Our interlock switch has two identical key slots, and only one is in use. Design the piece that keeps dirt out of the other. The installer must be able to lift it out with a small blade and move it.

The wall is 3 to 3.4 mm thick. Measured from the slot's lower edge, the slot is 14 wide up to 3.1 and 11.5 wide from there to 8.4. A rib 3 wide rises 2.5 from the middle of the lower edge. At the outer face the slot opens to 16 x 11.8, tapering in over 1.2 mm. Over the next 1.3 mm, chamfers lead to the final section: the two ledges start 1.3 higher and 0.5 further out, and the rib starts 1.44 wide at its full height.

A turning wheel passes 4.8 mm behind the outer face and must stay free. There is no load beyond a finger's push. Dust, coolant, -20 to 60 °C; one per switch, 30,000 a year.

The plug has to go in and out by hand and still close a stepped slot, so it is soft: injection-moulded TPE with the slot's own section and no clearance.

It lies 1.5 mm below the outer face and is 2.8 mm thick. It ends 4.3 mm deep, which leaves 0.5 mm to the wheel. Its outer end follows the slot's chamfers, so a finger cannot push it through.

Two beads, each standing out 0.5 mm from the sides of the upper part, catch behind the wall and stop it from falling out. Because the material gives, the beads also strip out of a plain two-part mould without slides. A recess 9 x 3 mm and 1.7 deep takes the blade that lifts the plug.

The model, in CadQuery:

```python
"""Slot plug. Lies deep in the slot that is not used; two beads catch behind the wall, and a blade in its recess lifts it out.

y runs from the wheel's axle, so the slot's lower edge lies at y = 2.6; the outer face lies at z = 0.
"""

import cadquery as cq

HEAD_H = 30.5
SLOT_W, SLOT_NARROW, RIB_W, MOUTH_DEPTH, SLOT_LEAD = 14, 11.5, 3, 1.2, 1.3
SLOT_LOW, RIB_TOP, SLOT_STEP, SLOT_TOP = 2.6, 5.1, 5.7, 11  # from the axle
HOOD_H = 27.5


def slot_section(lead):
    """The ledges open less sideways than upward, so that they bear a high key down and do not pinch it."""
    rib, ledge = RIB_W / 2 - 0.6 * lead, SLOT_NARROW / 2 + 0.4 * lead
    side = [(rib, RIB_TOP), (rib, SLOT_LOW), (SLOT_W / 2, SLOT_LOW), (SLOT_W / 2, SLOT_STEP + lead), (ledge, SLOT_STEP + lead), (ledge, SLOT_TOP)]
    return side + [(-x, y) for x, y in side[::-1]]


# The stepped slot; its ledges and rib are chamfered.
lead_end = -MOUTH_DEPTH - SLOT_LEAD
lead = SLOT_LEAD - 0.3  # the plug's top lies 0.3 below the mouth
straight = cq.Workplane("XY", origin=(0, 0, lead_end - 1.8)).polyline(slot_section(0)).close().extrude(1.8)
chamfered = (
    cq.Workplane("XY", origin=(0, 0, lead_end))
    .polyline(slot_section(0)).close()
    .workplane(offset=lead)
    .polyline(slot_section(lead)).close()
    .loft(ruled=True)
)

middle = (SLOT_STEP + SLOT_TOP) / 2
beads = (
    cq.Workplane("XZ", origin=(0, middle, HOOD_H - HEAD_H - 0.6))
    .pushPoints([(side * SLOT_NARROW / 2, 0) for side in (-1, 1)])
    .circle(0.5)
    .extrude(2, both=True)
)
recess = (
    cq.Workplane("XY", origin=(0, middle, -MOUTH_DEPTH - 2))
    .box(SLOT_NARROW - 2.5, 3, 2, centered=(True, True, False))
)

result = straight.union(chamfered).union(beads).cut(recess)
```
